This part carries the hinged slats that fold a sushi roll, and must slide on and off a tray without tools, 800 a year. From the roll's centre and the part's underside (x across, y back, z up), the tray's studs stand at (±82, ±35) and (40, 0), with necks 4.8 mm wide and 1.7 mm high under 7.6 mm heads; the fixed slat takes 2.9 mm screws at (±90, ±8.5), the folding slats rest at z 15 at (±49, −36.5) and (±49, 51.5), and two 20 mm lifters at y ±45 push brackets 44 mm wide up past it with 79 N each. Nori lies at z 28 and needs an edge to stop at y 65, a sensing comb bolts on at x 108, y 48.5 and 60.5, z 32, and the tray's walls stand at x ±108.5.

Necks 1.7 mm high call for 1.5 mm sheet with 0.2 mm of play; I use 304, since it is washed daily. Five keyholes drop over the heads, and a 5 mm slide locks them.

One wall of the fifth keyhole is a spring tongue, 2 mm wide and about 36 mm long, cut from the same sheet. Its tooth, whose tip the entry hole trims a little, gives way by 0.4 mm and clicks in behind the neck. That bends the tongue to about 200 MPa, close to the yield of soft 304, so the click needs testing.

Notches 48 mm wide at front and rear let the lifters and brackets pass, which leaves an H. The lifters pull the fixed slat upward between the studs. A 9 mm flange along each side takes this: 39.5 N × 26.5 mm over 20 mm³ is 52 MPa in the flange alone.

Two bent tabs, 10 mm higher than the nori, form its stop. A third carries the comb, and four holes take clinched standoffs for the slats to rest on.

CAD program (CadQuery, mm):

```python
"""Wrapping plate. The brief's datum, the roll's centre at the part's underside, lies at x 0, y 108.5, z 135 here."""

import cadquery as cq

THIN = 1.5

SLAT_Y = (41, 67, 95, 122, 170)                 # front edge, three hinges, rear edge
WRAP_Y = (SLAT_Y[2] + SLAT_Y[3]) / 2
FRONT_RIBS = (72, 81, 90)
REAR_RIB = 160
RESTS = [(x, y) for x in (-49, 49) for y in (FRONT_RIBS[0], REAR_RIB)]
BED_RIBS = (100, 117)
UNIT_HALF = 98
UNIT_FLANGE = 9
UNIT_BOSSES = [(x, y) for x in (-90, 90) for y in BED_RIBS]
KEYHOLES, DETENT = [(x, WRAP_Y + d) for d in (-35, 35) for x in (-82, 82)], (40, WRAP_Y)  # a stud at each corner holds the unit down, and a fifth takes its catch
UNIT_Z, NORI_Y, NORI_Z, COMB_X, COMB_SCREWS = 135, 175, 173, 108, [(157, 167), (169, 167)]
CLINCH = {3: 4.2, 4: 5.4}                       # holes of self-clinching nuts and standoffs


def bent_up(plane, start, bend, top):
    """The section of a sheet that runs from start to bend at the plate's level, then up to top."""
    low = UNIT_Z
    return (
        plane.moveTo(start, low)
        .lineTo(bend - 2 * THIN, low)
        .tangentArcPoint((bend, low + 2 * THIN), relative=False)
        .lineTo(bend, top)
        .lineTo(bend - THIN, top)
        .lineTo(bend - THIN, low + 2 * THIN)
        .tangentArcPoint((bend - 2 * THIN, low + THIN), relative=False)
        .lineTo(start, low + THIN)
        .close()
    )


def make_wrapping_plate():
    """The bed slat is screwed to it beside its two flanges, which carry the lifters' push to the studs."""
    front, rear, beam_end, edge = 65, NORI_Y - 2 * THIN, 149, UNIT_HALF - 5
    sheet = cq.Workplane("XY", origin=(0, 0, UNIT_Z))

    half = [(24, 88), (24, front), (edge, front), (edge, rear), (24, rear), (24, 2 * WRAP_Y - 88)]
    plate = (
        sheet.polyline(half + [(-x, y) for x, y in reversed(half)]).close().extrude(THIN)
        .edges("|Z").edges(cq.selectors.BoxSelector((-25, 87, UNIT_Z - 1), (25, 130, UNIT_Z + 3))).fillet(3)
        .edges("|Z").edges(cq.selectors.BoxSelector((-25, front - 1, UNIT_Z - 1), (25, front + 1, UNIT_Z + 3))).fillet(2)
    )

    flange = bent_up(
        cq.Workplane("XZ", origin=(0, front, 0)), edge - 1, UNIT_HALF, UNIT_Z + UNIT_FLANGE
    ).extrude(front - beam_end)
    tab = (
        bent_up(cq.Workplane("YZ", origin=(36, 0, 0)), NORI_Y - 9, NORI_Y, NORI_Z).extrude(28)
        .edges("|Y and >Z").fillet(4)
    )
    for side in (flange, tab):
        plate = plate.union(side).union(side.mirror("YZ"))

    comb = bent_up(
        cq.Workplane("XZ", origin=(0, beam_end + 3, 0)), 60, COMB_X, 172
    ).extrude(beam_end + 3 - rear)
    plate = plate.union(comb)

    plate = (
        plate.cut(sheet.pushPoints(RESTS).circle(CLINCH[3] / 2).extrude(THIN))
        .cut(sheet.pushPoints(UNIT_BOSSES).circle(3.2 / 2).extrude(THIN))
        .cut(cq.Workplane("YZ", origin=(COMB_X - THIN, 0, 0)).pushPoints(COMB_SCREWS).circle(3.4 / 2).extrude(THIN))
        .cut(sheet.pushPoints([(x + 2.5, y) for x, y in KEYHOLES]).slot2D(5 + 5.4, 5.4).extrude(THIN))
    )

    x, y = DETENT  # one wall of this keyhole is a spring tongue, whose tooth clicks in behind the stud
    plate = plate.cut(sheet.center(x + 2.5, y).slot2D(5 + 5, 5).extrude(THIN))
    for v, end in ((1.75, 0), (5.25, 4)):
        plate = plate.cut(sheet.center(x + (end - 33) / 2, y + v).slot2D(33 + end + THIN, THIN).extrude(THIN))
    plate = plate.cut(sheet.center(x + 4, y + 5.25 / 2).rect(1.5, 5.25).extrude(THIN))
    tooth = [(x + 0.6, y + 3), (x + 0.6, y + 2.5), (x + 1.5, y + 1.95), (x + 2.6, y + 2.5), (x + 2.6, y + 3)]
    plate = plate.union(sheet.polyline(tooth).close().extrude(THIN))

    return plate.cut(sheet.pushPoints([(x + 5, y) for x, y in [*KEYHOLES, DETENT]]).circle(8.2 / 2).extrude(THIN))


result = make_wrapping_plate()
```
